A plate carries the motor of a slide beside the screw that it drives by belt.

- Datum: the bearing housing's front face y = 0, forwards positive; screw axis x = 0, z 28 above the bed.
- Housing: spigot Ø19.94 × 1.5 on the screw axis; M3 threads at x ±13, z 20.5 and 35.5.
- Motor, NEMA 17, from behind: axis x 49.9, z 25; M3 on a 31 square, pilot Ø22 × 2. It must move 4.5 inwards to fit the belt, and 1 outwards to tension it.
- Pulleys, Ø18 on both shafts, come back to y 5.6; the belt's edge to y 6.9. An M6 locknut, 11.5 mm across its corners, sits on the screw behind its pulley.
- A cover slips over the plate: opening 93.6 × 45.4 at y 0, centred at x 25.1, z 25, narrowing 1° a side forwards. Its M2.5 screws enter from both ends at y 3.5, z 15.
- Load: 0.65 kg, centred 44 behind the plate; 25 N belt pull.
- 1,500 a year.

Both shafts must stay parallel, so the plate is milled flat from 6061. At 6 mm thick it has room for M2.5 threads in its ends and stays 0.9 mm behind the belt.

The motor's weight twists it by 0.65 × 9.81 × 44 = 281 N mm. Over the 21 mm from the housing screws to the nearest motor screws, that turns a 44.8 × 6 mm section by about 0.005°, which the belt won't notice.

A 20 mm bore centres the plate on the spigot, and leaves room for the locknut and the end of the pulley. The motor's pilot and four screws run in slots with 5.5 mm of travel, all cut in the same set-up, so the motor slides level. Countersunk screws hold the plate to the housing and keep its front clear.

The outline, 93.4 × 44.8 mm, fills the cover's opening. Across, the gap is 0.12 mm a side at the rim and closes to almost nothing at the plate's front, so the plate also locates the cover.

The part in FreeCAD (millimetres):

```python
"""Motor plate. x and z are the brief's, but y runs backwards from the plate's front face, so the housing's face is at y = 6.

BODY_FRONT and CASE_SCREW_Y are counted backwards from the cover's front."""

import math
import FreeCAD as App
import Part
from FreeCAD import Vector

SCREW_Z = 28
MOTOR_Z = 25
CENTRES = 50
BELT_TILT = math.asin((SCREW_Z - MOTOR_Z) / CENTRES)
MOTOR_X = CENTRES * math.cos(BELT_TILT)
BODY_FRONT = 22
LEAD_IN = 0.3
PITCH = {2.5: 0.45, 3: 0.5, 4: 0.7}
CLEAR = {2.5: 2.9, 3: 3.4, 4: 4.5}
SINK_M3 = 6.8  # ISO 10642
RUN_OUT = 1.3  # a blind hole is drilled so much deeper than its thread
BACK = Vector(0, 1, 0)
FRONT = Vector(0, -1, 0)
SIDES = (1, -1)
SPIGOT_D = 20
PLATE_BOLTS = [(13 * a, SCREW_Z + 7.5 * b) for a in SIDES for b in SIDES]
BOLT_HALF = 15.5
PILOT_D = 22
MOTOR_BOLTS = [(BOLT_HALF * a, BOLT_HALF * b) for a in SIDES for b in SIDES]
CASE_LEFT = -23.5
CASE_RIGHT = 73.7
CASE_H = 49
WALL = 1.8
CASE_W = CASE_RIGHT - CASE_LEFT
CASE_X = (CASE_LEFT + CASE_RIGHT) / 2
CASE_SCREW_Y = 18.5
CASE_SCREW_Z = 15
PLATE_T, PLATE_R = 6, 3
SLACKEN, TENSION = 4.5, 1  # the motor slides in until the belt passes a pulley's rim, and out to tension it
SLIDE_X, SLIDE_L = MOTOR_X + (TENSION - SLACKEN) / 2, SLACKEN + TENSION
PLATE_W, PLATE_H = CASE_W - 2 * WALL - 0.24, CASE_H - 2 * WALL - 0.6
PLATE_Y, PILOT_SLOT = BODY_FRONT - PLATE_T, PILOT_D + 0.1


def slot(x, z, length, d):
    """A slot through the plate, with its length between the end centres."""
    a, r = length / 2, d / 2
    right_low, right_high = Vector(x + a, 0, z - r), Vector(x + a, 0, z + r)
    left_low, left_high = Vector(x - a, 0, z - r), Vector(x - a, 0, z + r)
    curves = [
        Part.Arc(right_low, Vector(x + a + r, 0, z), right_high),
        Part.LineSegment(right_high, left_high),
        Part.Arc(left_high, Vector(x - a - r, 0, z), left_low),
        Part.LineSegment(left_low, right_low),
    ]
    return Part.Face(Part.Wire([c.toShape() for c in curves])).extrude(BACK * PLATE_T)


def bore(shape, d, depth, mouth, at, into):
    """Cuts a flat-bottomed bore with a 45 degree countersink or lead-in."""
    r, top = d / 2, mouth / 2
    shape = shape.cut(Part.makeCylinder(r, depth, at, into))
    return shape.cut(Part.makeCone(top, r, top - r, at, into))


def tap(shape, d, depth, at, into):
    """Cuts a blind tapped hole, with the tap drill's run-out and point."""
    core, floor = (d - PITCH[d]) / 2, depth + RUN_OUT
    shape = bore(shape, d, depth, d + 0.4, at, into)
    shape = shape.cut(Part.makeCylinder(core, floor, at, into))
    return shape.cut(Part.makeCone(core, 0, 0.6 * core, at + into * floor, into))


plate = Part.makeBox(PLATE_W, PLATE_T, PLATE_H, Vector(CASE_X - PLATE_W / 2, 0, MOTOR_Z - PLATE_H / 2))
plate = plate.makeFillet(PLATE_R, [e for e in plate.Edges if e.BoundBox.YLength > PLATE_T / 2])

# NEMA 17, slotted to tension the belt
plate = plate.cut(slot(SLIDE_X, MOTOR_Z, SLIDE_L, PILOT_SLOT))
rim = [
    e for e in plate.Edges
    if e.CenterOfMass.y > PLATE_T - 0.01
    and abs(e.CenterOfMass.x - SLIDE_X) < PILOT_SLOT / 2
    and abs(e.CenterOfMass.z - MOTOR_Z) < PILOT_SLOT / 2 + 0.01
]
plate = plate.makeChamfer(LEAD_IN, rim)
for x, z in MOTOR_BOLTS:
    plate = plate.cut(slot(SLIDE_X + x, MOTOR_Z + z, SLIDE_L, CLEAR[3]))

plate = bore(plate, SPIGOT_D, PLATE_T, SPIGOT_D + 2 * LEAD_IN, Vector(0, PLATE_T, SCREW_Z), FRONT)

# housing screws
for x, z in PLATE_BOLTS:
    plate = bore(plate, CLEAR[3], PLATE_T, SINK_M3, Vector(x, 0, z), BACK)

# belt cover
for s in SIDES:
    at = Vector(CASE_X + PLATE_W / 2 * s, CASE_SCREW_Y - PLATE_Y, CASE_SCREW_Z)
    plate = tap(plate, 2.5, 5.5, at, Vector(-s, 0, 0))

result = plate.removeSplitter()
Part.show(result)
```
